A slim rod runs parallel to each of the rover's legs and keeps the steering unit upright as the leg swings. Your part is the rod between its two end fittings.

The pivots are 270 mm apart. Each fitting ends in a shoulder 13 mm from its pivot, and beyond that in a round spigot 8.25 mm in diameter and 12 mm long. A 2.5 mm cross hole passes through each spigot 6 mm from its shoulder, and both holes lie parallel to the pivots. Joints are bonded as well as pinned.

When a wheel pushes against a rock at its motor's peak torque, the rod takes 440 N, in tension or compression. The gap in which it swings is 13 mm wide along the pivots. Expect dust and knocks from stones. Four a year.

Compression decides this part, because a slim rod buckles long before it is crushed. A drawn 6061-T6 tube, 10 mm outside with a 0.8 mm wall, has a second moment of area of 247 mm⁴. Over 270 mm between pivots it buckles at π² x 69,000 x 247 / 270² = 2,300 N, five times the load.

The 8.4 mm bore leaves 0.15 mm on the spigots for adhesive. At 10 mm the tube also has 1.5 mm to spare on either side in the gap.

The tube is sawn to 244 mm, the distance between the shoulders, and drilled 2.5 mm across at 6 mm from each end. At those holes 19 mm² of metal remains, so 440 N gives 23 MPa. Both holes are drilled in the same direction, which keeps the two pivots parallel.

CAD program (build123d, mm):

```python
"""Link tube."""

from build123d import *

X = Vector(1, 0, 0)
Y = Vector(0, 1, 0)
UP = (Align.CENTER, Align.CENTER, Align.MIN)
SPRING_PIN = 2.5
LEG = 270
LINK_D = 10
LINK_WALL = 0.8
EYE_L = 13
EYE_SPIGOT = 12
LINK_TUBE_L = LEG - 2 * EYE_L


def cross_hole(z, d, way=X):
    with Locations(Plane(origin=(0, 0, z), z_dir=way)):
        Hole(d / 2)


def tube(d, bore, length):
    with BuildPart() as piece:
        Cylinder(d / 2, length, align=UP)
        Hole(bore / 2)
    return piece.part


d = LINK_D
bore = LINK_D - 2 * LINK_WALL
length = LINK_TUBE_L
lap = EYE_SPIGOT
pin = SPRING_PIN

with BuildPart() as piece:
    add(tube(d, bore, length))
    for z in (lap / 2, length - lap / 2):
        cross_hole(z, pin, Y)

result = piece.part
```
